Join two battery cells in parallel at the end of a pack, and hand their current on. The cells are 18.4 mm across and their axes 18.55 mm apart; take the point midway between the axes as datum.

The same part serves a plus end, with 8 mm caps that stand 0.05 mm proud of an insulating washer, and a flat minus end. On its outer face it gets either a strap 9 mm wide, or a fuse 9 mm wide that lies from 6 mm below the datum to 6.5 mm above. Both are soldered on beforehand, as is a sense wire that comes from the cells' side in the valley above. No soldering is allowed on the cells.

Each cell gives 9.5 A. Keep the metal under 5 A a mm2 and inside the cells' outline. 80,000 a year.

Soldering on the cells is out, so the link is laser welded, and it has to be thin. I choose copper strip, 0.25 mm thick, nickel plated to take up the beam.

It is 13 mm high, which backs the whole 12.5 mm fuse, and 33.6 mm long with round ends that stay inside the cans. Beside the wire's eye it has (13 - 1.5) x 0.25 = 2.9 mm2, or 3.3 A a mm2. Its narrowest place is between the two slits described below: (18.55 - 11) x 0.25 = 1.9 mm2. If a cell's four welds share alike, half of the 19 A has to get past the slits to reach the fuse or strap, which would be 5.0 A a mm2 here. The 2 mm of metal past each slit's outer end takes a part of it, so the link stays under 5, but with little in hand.

Over each cell four dimples, 0.15 mm high, touch the metal at the weld spots and hold the strip off the washer. A slit 11 mm long and 0.8 mm wide runs between the upper and lower two, so that all four can lie down. The 1.5 mm eye sits 5 mm above the datum, towards the valley where the wire runs. A progressive die pierces, dimples and cuts it out.

The model, in CadQuery:

```python
"""Cell link. It joins the two cells at one end of the string.

Drawn flat, with its outer face on Z = 0: Y is up in the pack, and Z points to the cells.
"""

import cadquery as cq

CELL_PITCH = 18.55
PAIR = [-CELL_PITCH / 2, CELL_PITCH / 2]
LINK_T = 0.25
LINK_H = 13
SLIT_L = 11
SLIT_W = 0.8
EYE_D = 1.5
EYE_Z = 5
LINK_END = 7.5
DIMPLE_D, DIMPLE_H, DIMPLE_PITCH = 0.6, 0.15, 3


def weld_spots(cells):
    return [(y + i * DIMPLE_PITCH / 2, k * DIMPLE_PITCH / 2) for y in cells for i in (-1, 1) for k in (-1, 1)]


cells = PAIR
height = LINK_H
end = LINK_END

strip = (
    cq.Workplane("XY")
    .slot2D(cells[-1] - cells[0] + 2 * end, height)
    .pushPoints([(y, 0) for y in cells])
    .slot2D(SLIT_L, SLIT_W)
    .moveTo(0, EYE_Z)
    .circle(EYE_D / 2)
    .extrude(LINK_T)
)

dimple = cq.Solid.makeCone(DIMPLE_D / 2 + DIMPLE_H, DIMPLE_D / 2, DIMPLE_H)
dimples = cq.Workplane("XY").pushPoints(weld_spots(cells)).eachpoint(lambda loc: dimple.moved(loc))
strip = strip.union(dimples.translate((0, 0, LINK_T))).cut(dimples)

result = strip
```
